- 120 a year, one for each shredder.
- Purpose: a flat seat on a welded tube stand, for the bracket that keeps the gearbox from turning.
- Datum: the point on the stand's top plane straight below the bracket's pin; x toward the drive end, y to the rear.
- Underneath are two tubes with 6 mm walls, flush on top. One covers x = -158 to 67 and y = ±60; the other crosses it from x = 67 to 147. Under each of the bracket's screws the tubes have an 18 mm hole, through top and bottom walls, for the tap, its swarf and the screw's tip.
- The bracket's foot covers x = ±137.5 and y = -75 to 55. Six M16 screws hold it, at x = -112, 0 and 112, y = ±30.
- The seat must be true to the chamber's seat on the same stand, because gearbox and bracket meet at the pin.
- A jam loads the pin with 10.5 kN, upward or downward.
- The hall is dusty, with hosing nearby.

Tube walls of 6 mm would give an M16 screw three turns of thread, and welded tubes are not flat enough for the bracket. A plate solves both.

- **Outline:** 275 x 130 mm, the same as the bracket's foot, so the foot is supported to its edges. It is laser cut from S355 as a plain rectangle.
- **Thickness:** 20 mm after facing, which gives each screw ten turns at 2 mm pitch.
- **Order of work:** the plate is welded to both tubes first. Once the whole stand is welded and stress relieved, the plate is faced in one set-up with the chamber's seat, and drilled and tapped. Welding can therefore no longer shift the face or the threads.
- **Threads:** six, M16, right through. The middle pair stands under the pin. If these two took the whole jam force, each would carry 5.2 kN, or 33 MPa on its 157 mm².

The threads are masked when the stand is painted.

The model, in build123d:

```python
"""Seat plate."""

from build123d import *

TUBE = 80
STAND_W = 720
LEG_Y = (STAND_W - TUBE) / 2
PIN_Y = -205
BRACKET_L = 275
BRACKET_W = 130
SEAT_T = 20
BRACKET_THREAD = 16
BRACKET_SCREWS = [(x, y) for x in (-112, 0, 112) for y in (-30, 30)]
BRACKET_FRONT = TUBE / 2 - LEG_Y - PIN_Y


def plate(x0, x1, y0, y1, thickness, holes=()):
    """A rectangle standing on z = 0, with through holes (x, y, diameter)."""
    with BuildPart() as part:
        with BuildSketch():
            with Locations((x0, y0)):
                Rectangle(x1 - x0, y1 - y0, align=Align.MIN)
            for x, y, diameter in holes:
                with Locations((x, y)):
                    Circle(diameter / 2, mode=Mode.SUBTRACT)
        extrude(amount=thickness)
    return part.part


thickness = SEAT_T
hole = BRACKET_THREAD

result = plate(-BRACKET_L / 2, BRACKET_L / 2, BRACKET_FRONT, BRACKET_FRONT + BRACKET_W, thickness, [(x, y, hole) for x, y in BRACKET_SCREWS])
```
